Water jets hit the front of this switch at close range, and the gap round its turning handle has to stay tight (IP66 and IP69K). The catch is drag: the handle returns by a weak spring, so the seal may take no more than 35 N mm even when its grease has been washed off.

The handle's skirt is 21.8 mm in diameter from z 6 to z 9.1, measured forward from the panel face, where the back of the handle's disc begins. The fixed bore is 25.8 mm, turned and chromed, and the handle may run 0.15 mm off centre in it. A snap ring behind ends at z 5.7. The handle turns 45 degrees each way, 300,000 times, at -25 to 60 °C. We need 200,000 a year.

A squeezed O-ring would drag too much, so this is a U-ring that touches the bore with one thin lip only. It opens to the front, so a jet presses the lip harder on the bore. Chloroprene stands water, detergent and the temperature range.

The inside is 21.2 mm free and stretches about 3% on the skirt, so the ring turns with the handle and slides only at the lip. The inner leg is 0.7 mm thick and fills the skirt's 3.1 mm length. The heel, 24.2 mm across when free, stays clear of the bore.

The lip is 0.73 mm thick (0.8 measured radially) and flares to 26.2 mm. I estimate 2 N of pressure in all: 0.3 x 2 x 12.9 = 8 N mm greased, and 26 dry at a friction of 1.0. That and the jet test need samples. It is compression moulded, parted at the lip's end face. That leaves flash on the lip's outer edge, which is the edge that wipes the bore, so each ring must be trimmed there with a knife on a turning mandrel, leaving neither flash nor nicks.

The model, in FreeCAD:

```python
"""Rotary seal. A U-ring, open to the front, drawn free: it grips the skirt, and only its thin lip touches the bezel's bore."""

import math

import FreeCAD as App
import Part
from FreeCAD import Vector

DISC_BACK_Z = 9.1
SKIRT_R = 10.9
SKIRT_Z = 6
SEAL_STRETCH, SEAL_LEG, HEEL_R, HEEL_H = 0.3, 0.7, 12.1, 0.6  # stretched on the skirt, the heel clears the bore
LIP_R, LIP_T, LIP_Z, ROOT_R = 13.1, 0.8, 8.8, 0.15  # the lip presses with about 2 N in all


def corner_arc(before, corner, after, radius):
    a = (before - corner).normalize()
    b = (after - corner).normalize()
    half = a.getAngle(b) / 2
    length = radius / math.tan(half)
    middle = corner + (a + b).normalize() * (radius / math.sin(half) - radius)
    return Part.Arc(corner + a * length, middle, corner + b * length)


inner, root_z = SKIRT_R - SEAL_STRETCH, SKIRT_Z + HEEL_H
root = Vector(inner + SEAL_LEG, 0, root_z)
lip = Vector(LIP_R - LIP_T, 0, LIP_Z)
leg_end = Vector(inner + SEAL_LEG, 0, DISC_BACK_Z)
front = Vector(inner, 0, SKIRT_Z)

root_arc = corner_arc(lip, root, leg_end, ROOT_R)
back_arc = corner_arc(leg_end, Vector(inner, 0, DISC_BACK_Z), front, ROOT_R)
outside = Part.makePolygon([
    back_arc.EndPoint,
    front,
    Vector(HEEL_R, 0, SKIRT_Z),
    Vector(HEEL_R, 0, root_z),
    Vector(LIP_R, 0, LIP_Z),
    lip,
    root_arc.StartPoint,
])
leg = Part.makePolygon([root_arc.EndPoint, leg_end, back_arc.StartPoint])
section = Part.Face(Part.Wire(outside.Edges + [root_arc.toShape()] + leg.Edges + [back_arc.toShape()]))
seal = section.revolve(Vector(0, 0, 0), Vector(0, 0, 1), 360)

result = seal
Part.show(result)
```
